The deck of a petrol rotary mower carries a 9 kg engine and encloses a blade that sweeps 533 mm with its edge 57 mm above the ground; the rim must reach at least 3 mm lower. Measured from the crankshaft axis (x forward) and the ground, the engine's flange sits at z 156, with three 3/8 in screws on a 203.2 mm circle at 115°, 212° and 326° round a 170 mm sump boss, while a front axle cover bolts to a round wall of 280 mm radius with 5/16 in screws at 0° and ±32°, z 97. Grass leaves rearward into a plastic housing that fits inside the deck, 417 mm wide and 208.5 high, held by 5/16 in screws at x −196, y ±168 from above and at x −210, z 84 and 125 from each side; 200,000 decks a year meet wet grass and stones.

Stones and a 200,000 volume point to drawn steel: DC01, 1.5 mm, blanked, drawn, trimmed, pierced and powder coated. The shape therefore has one thickness, generous radii and no undercut, and every hole is pierced after drawing.

The 280 mm wall leaves 278.5 mm inside, 12 mm more than the blade's radius, or 9 mm at a step on the right. Below it the skirt steps out to 288 mm, which stiffens the rim but leaves the cutting edge 20 mm from the lip. The rim ends at z 50, 7 mm under the edge.

The top dips round the engine's seat and then rises to the wall, so that a thin sheet carries the engine. At the rear a hump 420 mm wide rises to z 210 and fits over the housing.

The sump hole is 180 mm. The engine's screw holes are 10.5 mm and the others 8.5 mm, to take up tolerances. A 6 mm hole drains the top, except the lowest 7 mm.

The model, in FreeCAD:

```python
"""Deck."""

import FreeCAD as App
import Part
from FreeCAD import Vector
from math import cos, radians, sin, tan

deck_sheet, deck_r, lip_r, skirt_z = 1.5, 280, 288, 50
mount_z, sump_hole = 156, 180
hump_half, hump_z, deck_back = 210, 210, -210
mount_r, mount_angles = 101.6, (115, 212, 326)  # 8 in bolt circle of a vertical-shaft engine
top_screws = [(-196, -168), (-196, 168)]  # x, y
side_screws = [(-210, 84), (-210, 125)]  # x, z
cover_bolt_angles, cover_bolt_z = (-32, 0, 32), 97
drain_hole = (196, -35)
joggle_angle, joggle_run, joggle_depth = -96, 27, 3  # a step in the right wall
deck_hole, engine_hole, drain_d = 8.5, 10.5, 6

origin, up = Vector(0, 0, 0), Vector(0, 0, 1)


def polar(r, angle):
    return r * cos(radians(angle)), r * sin(radians(angle))


def outline(points, inset=0):
    """A face through corners (x, z) or (x, z, radius), listed counterclockwise."""
    sharp_corners = [Vector(p[0], 0, p[1]) for p in points]
    corners = []
    for i, p in enumerate(points):
        corner = sharp_corners[i]
        before = (corner - sharp_corners[i - 1]).normalize()
        after = (sharp_corners[(i + 1) % len(points)] - corner).normalize()
        inward = Vector(-before.z - after.z, 0, before.x + after.x)
        corner = corner + inward * (inset / (1 + before.dot(after)))
        if len(p) > 2:
            convex = before.x * after.z - before.z * after.x > 0
            radius = p[2] - inset if convex else p[2] + inset
            half_turn = before.getAngle(after) / 2
            run = radius * tan(half_turn)
            middle = corner + (after - before).normalize() * (radius / cos(half_turn) - radius)
            corners.append((corner - before * run, middle, corner + after * run))
        else:
            corners.append((corner, None, corner))
    edges = []
    for i, (start, middle, end) in enumerate(corners):
        edges.append(Part.LineSegment(corners[i - 1][2], start).toShape())
        if middle is not None:
            edges.append(Part.Arc(start, middle, end).toShape())
    return Part.Face(Part.Wire(edges))


def lathed(points):
    """A round body from its corners (r, z)."""
    return outline(points).revolve(origin, up, 360)


def beyond(distance, angle):
    """A large block past an upright plane that faces the angle."""
    block = Part.makeBox(1000, 2000, 2000, Vector(distance, -1000, -1000))
    return block.rotated(origin, up, angle)


def joggle(inset):
    """What the wall gives way behind its step; it runs out toward the hump."""
    r, end = deck_r - inset, joggle_angle - joggle_run
    ring = lathed([(r, 170), (r, 86 - inset / 2), (r + 12, 74 - inset / 2), (r + 12, 170)])
    ring = ring.translated(Vector(*polar(joggle_depth / sin(radians(joggle_run)), end - 90), 0))
    run_out = beyond(0, end - 91)
    step = beyond(deck_r * cos(radians(45)) - inset, joggle_angle - 45)
    return ring.cut(run_out).common(step)


def rounded(width, length, radius, height):
    """A rounded pad with a 45 degree rim, rooted 1 mm below its base."""
    pad = Part.makeBox(width, length, height + 1, Vector(-width / 2, -length / 2, -1))
    pad = pad.makeFillet(radius, [e for e in pad.Edges if e.BoundBox.ZLength > 1])
    return pad.makeChamfer(height, [e for e in pad.Edges if e.CenterOfMass.z > height - 0.01])


def merged(shape):
    """The shape with its split faces joined."""
    unify = Part.ShapeUpgrade.UnifySameDomain(shape)
    unify.build()
    return unify.shape()


def deck_form(inset, low=skirt_z - 8, back=deck_back - 30):
    """The drawn shape: a dished dome with a stepped skirt, and a hump that leads the grass rearward."""
    # the inset brings the left side onto the axis
    profile = outline([(-inset, 0), (lip_r, 0), (lip_r, 66, 14), (deck_r, 80, 14), (deck_r, 161, 50), (138, 141, 20), (120, mount_z, 12), (-inset, mount_z)], inset)
    dome = profile.revolve(origin, up, 360)

    half = hump_half - inset
    hump = outline([(-340, -10), (-118, -10), (-118, 130), (-164, hump_z, 34), (-340, hump_z)], inset)
    hump = hump.translated(Vector(0, half, 0)).extrude(Vector(0, -2 * half, 0))
    hump_edges = [
        e for e in hump.Edges
        if abs(e.CenterOfMass.y) > 200 and e.CenterOfMass.z > 135 and e.CenterOfMass.x > -330
    ]
    hump = hump.makeFillet(28 - inset, hump_edges)

    form = dome.fuse(hump).common(Part.makeBox(700, 800, 400, Vector(back, -400, low)))
    form = merged(form).Solids[0]
    faces = form.Faces
    form_edges = [
        e for e in form.Edges
        if e.CenterOfMass.z > low + 1 and e.CenterOfMass.x > back + 1 and sharp(faces, e)
    ]
    form = form.makeFillet(12 + inset, form_edges)
    form = form.cut(joggle(inset))

    # label recess
    label = rounded(38 + inset, 100 + inset, 17 + inset / 2, 4)
    label = label.rotated(origin, Vector(0, 1, 0), 180 - 8)
    label = label.translated(Vector(201, 0, 152 - inset)).rotated(origin, up, -77)
    form = form.cut(label)

    # bead across the hump
    bead = rounded(19 - inset, 270 - inset, 9 - inset / 2, 2.2)
    return form.fuse(bead.translated(Vector(top_screws[0][0], 0, hump_z - 1 - inset)))


def sharp(faces, edge):
    middle = edge.discretize(3)[1]
    normals = [
        f.normalAt(*f.Surface.parameter(middle))
        for f in faces
        if any(edge.isSame(e) for e in f.Edges)
    ]
    return len(normals) == 2 and normals[0].dot(normals[1]) < 0.99


deck = deck_form(0).cut(deck_form(deck_sheet, skirt_z - 12, deck_back - 34))
side = [(deck_back - 18, skirt_z), (300, skirt_z), (300, hump_z + 5), (deck_back, hump_z + 5), (deck_back, hump_z - 5), (deck_back - 8, hump_z - 16)]
trim = Part.Face(Part.makePolygon([Vector(x, 300, z) for x, z in side + side[:1]]))
deck = deck.common(trim.extrude(Vector(0, -600, 0)))

holes = [Part.makeCylinder(sump_hole / 2, 100, Vector(0, 0, 130))]
for a in mount_angles:
    holes.append(Part.makeCylinder(engine_hole / 2, 100, Vector(*polar(mount_r, a), 130)))
for x, y in top_screws:
    holes.append(Part.makeCylinder(deck_hole / 2, 100, Vector(x, y, 130)))
holes.append(Part.makeCylinder(drain_d / 2, 100, Vector(*drain_hole, 130)))
for x, z in side_screws:
    holes.append(Part.makeCylinder(deck_hole / 2, 2 * (hump_half + 5), Vector(x, hump_half + 5, z), Vector(0, -1, 0)))
cover_bolt = Part.makeCylinder(deck_hole / 2, 10, Vector(deck_r - 5, 0, cover_bolt_z), Vector(1, 0, 0))
for a in cover_bolt_angles:
    holes.append(cover_bolt.rotated(origin, up, a))
for hole in holes:
    deck = deck.cut(hole)

result = merged(deck)
Part.show(result)
```
